Our cart frames are welded without a jig, so something has to hold each square tube in place on its plate until the weld is made. Please design that piece.

The tubes are 40 x 40 mm with 4 mm walls, 32 mm clear inside with 2 mm corner radii, and sawn square. The plates are 8 mm thick. Each has a slot through it, 16.2 x 8.2 mm, centred under the tube and turned 45° to the tube's sides. The plate's far face must end up flat.

The piece locates the tube both ways and stops it turning. It carries only handling loads, since the tube itself is welded round the outside afterwards. It stays inside for good. A frame takes 18, which makes 5400 a year.

The slot already lies on the tube's diagonal, so one flat piece can locate the tube in both directions: its long edges touch all four inside walls. It is laser cut from 8 mm S235, the same plate as the frame, and needs no further work before welding.

The blade's width follows from the tube: 32 x √2 = 45.3 mm across the corners, less 8 mm for the blade's own thickness and 0.2 mm of play, gives 37.1 mm. Its edges meet the walls clear of the 2 mm corner radii. It stands 14 mm into the tube, and 3 mm chamfers lead the tube on.

That width is for tube and plate that hold their nominal sizes. It spans (37.1 + 8) / √2 = 31.9 mm between opposite walls, which leaves 0.1 mm. EN 10219 lets a 4 mm wall be 10% thicker, and a tube with 4.4 mm walls is 31.2 mm clear and wouldn't go on. Hot-rolled plate can also be about 0.3 mm over its 8 mm, and then the tenon wouldn't enter an 8.2 mm slot. A blade of 35.6 mm would suit both without measuring, but it would let a nominal tube turn by 3.6° either way.

So each batch of tube and plate is measured before cutting, and the blade is cut to suit. The tube's least clear width and the plate's greatest thickness go into the program as POST_CLEAR and PLATE. For a 31.2 mm tube and 8 mm plate the blade comes out 35.9 mm wide. I've asked the plates' designer to cut the slots 0.2 mm wider than the measured plate is thick, which is 8.5 mm for 8.3 mm plate.

The tenon is 16 mm wide and 8 mm long, so it fills the slot to the plate's far face. There it is plug welded and ground flush. The blade's shoulders, wider than the slot, set its height.

The part in build123d (millimetres):

```python
"""Tube key."""

import math
from functools import cache
from build123d import *

# Nominal sizes; each batch's measured ones go in here before cutting
PLATE = 8  # greatest thickness
POST_CLEAR = 32  # least width between the tube's inside walls
TENON = 16
TENON_PLAY = 0.2
TUBE_KEY = (round(POST_CLEAR * math.sqrt(2) - PLATE - TENON_PLAY, 1), 14)  # lies in a tube's end from corner to corner


def chamfered(points):
    """Corner points of an outline; a third number is that corner's chamfer."""
    out = []
    for before, (u, v, *size), after in zip(points[-1:] + points[:-1], points, points[1:] + points[:1]):
        for other in (before, after) if size else ():
            share = size[0] / math.hypot(other[0] - u, other[1] - v)
            out.append((u + (other[0] - u) * share, v + (other[1] - v) * share))
        out += [] if size else [(u, v)]
    return out


def section(points, plane=Plane.XZ):
    with BuildSketch(plane) as sketch:
        with BuildLine():
            Polyline(*chamfered(points), close=True)
        make_face()
    return sketch.sketch


@cache
def make_tube_key():
    """Its tenon stands in a plate, and a post or rib is pushed over its blade"""
    half = [(TENON / 2, -PLATE), (TENON / 2, 0), (TUBE_KEY[0] / 2, 0), (TUBE_KEY[0] / 2, TUBE_KEY[1], 3)]
    with BuildPart() as key:
        extrude(section(half + [(-x, *rest) for x, *rest in half[::-1]], Plane.XY), PLATE / 2, both=True)
    return key.part


result = make_tube_key()
```
